Background: the upper parts of a small robot arm turn on this piece. It joins a servo horn at its centre to a large needle bearing round it. Heights are from its underside, on the turning axis.

Requirements:
- Sit at z = 0 on a shimmed horn, 21 mm across, with four M2 threads on a 16.66 mm circle. Clear the head of the horn's centre screw, which is 5.6 mm across and rises to z = 0.95 mm.
- Carry a bearing washer, 55 × 78 mm and 1 mm thick, with its running face at z = 0.
- Take a bracket on top with a 25 × 38.6 mm web. Its four screws share the horn's circle, and the arm reaches out across the web's 25 mm side.
- Bear 48 N upward on one side of the bearing, at 33 mm radius, while the horn pulls down with 42 N.
- Turn a full circle inside fixed screw heads that begin at 43.5 mm radius.
- 400 a year, used indoors.

The piece is a plate bent between the bracket's edge and the bearing. From that edge to the needles is about 21 mm, so the moment is 48 × 21 ≈ 1,000 N mm. Spread over some 40 mm of width in a 3 mm sheet, that is about 17 MPa, which phenolic laminate bears easily. Routing suits it: one set-up from the underside cuts groove, holes and outline.

The groove is 1 mm deep, so the washer lies flush with the underside and 2 mm of sheet stays behind it. Play of 0.3 mm on each diameter lets the washer drop in. The disc's radius is 42 mm, which leaves a 2.85 mm rim outside the groove and 1.5 mm to the fixed screw heads.

Four 2.2 mm holes let the bracket's screws pass straight into the horn, so one set of screws clamps bracket, turntable and shim.

The part in FreeCAD (millimetres):

```python
"""Turntable."""

import math
import FreeCAD as App
import Part
from FreeCAD import Vector

M2_CLOSE = 2.2
PATTERN_R = 8.33
CENTRE_HOLE = 8
DISC_R = 42
DISC_T = 3
DISC_SPARE_Y = 24.5
DISC_SPARE_D = 1.6
THRUST_BORE = 55
THRUST_D = 78
RACE_T = 1
RACE_PLAY = 0.3
SIDES = (-1, 1)


def polar(radius, angle):
    return radius * math.cos(math.radians(angle)), radius * math.sin(math.radians(angle))


DIAMOND = [polar(PATTERN_R, a) for a in range(0, 360, 90)]
DISC_SPARES = [(a * PATTERN_R, b * DISC_SPARE_Y) for a in SIDES for b in SIDES]


def race_groove():
    outer = Part.makeCylinder((THRUST_D + RACE_PLAY) / 2, RACE_T)
    inner = Part.makeCylinder((THRUST_BORE - RACE_PLAY) / 2, RACE_T)
    return outer.cut(inner)


def hole(radius, x=0, y=0):
    return Part.makeCylinder(radius, DISC_T + 2, Vector(x, y, -1))


disc = Part.makeCylinder(DISC_R, DISC_T)
disc = disc.cut(race_groove())
holes = [hole(CENTRE_HOLE / 2)]
holes += [hole(M2_CLOSE / 2, x, y) for x, y in DIAMOND]
holes += [hole(DISC_SPARE_D / 2, x, y) for x, y in DISC_SPARES]
disc = disc.cut(holes)

result = disc.removeSplitter()
Part.show(result)
```
